The fixed half of a tiny brushless motor needs a body. It stands on a drone's arm and carries both the bearings and the wound stator. With four per aircraft we need 12,000 a year.

Heights are from the arm's top face. Four M2 screws come up on a 9 mm circle and reach 2 mm above the face. The bearings are 1.5 × 4 × 2 mm; the shaft wants them at 0.2 to 2.2 mm and 9 to 11 mm. Their inner rings are 2.4 mm outside and must turn freely.

The stator has a 5 mm bore, is 5.95 mm tall, starts at 3.7 mm and is bonded on. Its wire crosses over down to 2.45 mm. Three leads, 1.2 mm thick and 1.3 mm apart, leave low on one side, 5 mm from the axis.

The bell spins outside the stator at up to 50,000 rpm, its lower edge at 2.5 mm. Thrust is 2.3 N upward. Copper heat should leave through this part. Expect dust and damp grass.

Heat has to leave the copper through this piece, and both bearings must line up, so I turn it from aluminium 6061 bar and anodise it against damp.

The flange is 2.2 mm thick: enough for the screws' 2 mm, with 0.3 mm left under the spinning bell. Above it a 5.8 mm step ends at 3.7 mm and carries the stator. The tube is 4.96 mm outside, which leaves 0.02 mm all round for the bond.

Both bearing seats are 3.99 mm, a light press for the 4 mm rings, with small lead-ins. The tube's wall is then 0.485 mm. Between the seats the bore narrows to 3.3 mm; that shoulder meets only the outer rings and keeps the bearings apart.

Four round notches, 6.4 mm in diameter, cut into the flange between the threads. They reach in to 4.2 mm from the axis, so the three leads can drop through whichever one faces their way out.

The part in CadQuery (millimetres):

```python
"""Motor base."""

import cadquery as cq

M2 = 2
MOTOR_PCD = 9
MOTOR_D = 14.2
FLANGE_H, NOTCH_AT, NOTCH_D = 2.2, 7.4, 6.4
STEP_D, STATOR_Z, TUBE_D, TUBE_TOP, TUBE_BORE = 5.8, 3.7, 4.96, 11, 3.3
BEARING = (1.5, 4, 2)  # 681X ZZ: bore, outside, width
BEARING_Z, BEARING_SEAT = (0.2, TUBE_TOP - BEARING[2]), 3.99
LEAD_IN = 0.15


def turned(profile):
    """A closed (radius, z) profile, revolved about z."""
    return cq.Workplane("XZ").polyline(profile).close().revolve(360, (0, 0), (0, 1))


seat, c = BEARING_SEAT / 2, LEAD_IN
lower, upper = BEARING_Z[0] + BEARING[2], BEARING_Z[1]
result = (
    turned([(seat + c, 0), (MOTOR_D / 2, 0), (MOTOR_D / 2, FLANGE_H), (STEP_D / 2, FLANGE_H), (STEP_D / 2, STATOR_Z),
            (TUBE_D / 2, STATOR_Z), (TUBE_D / 2, TUBE_TOP - c), (TUBE_D / 2 - c, TUBE_TOP), (seat + c / 2, TUBE_TOP), (seat, TUBE_TOP - c),
            (seat, upper), (TUBE_BORE / 2, upper), (TUBE_BORE / 2, lower), (seat, lower), (seat, c)])
    .copyWorkplane(cq.Workplane("XY"))
    .polarArray(NOTCH_AT, 0, 360, 4)
    .circle(NOTCH_D / 2)
    .cutBlind(FLANGE_H)
    .polarArray(MOTOR_PCD / 2, 45, 360, 4)
    .circle(M2 / 2)
    .cutBlind(FLANGE_H)
)
```
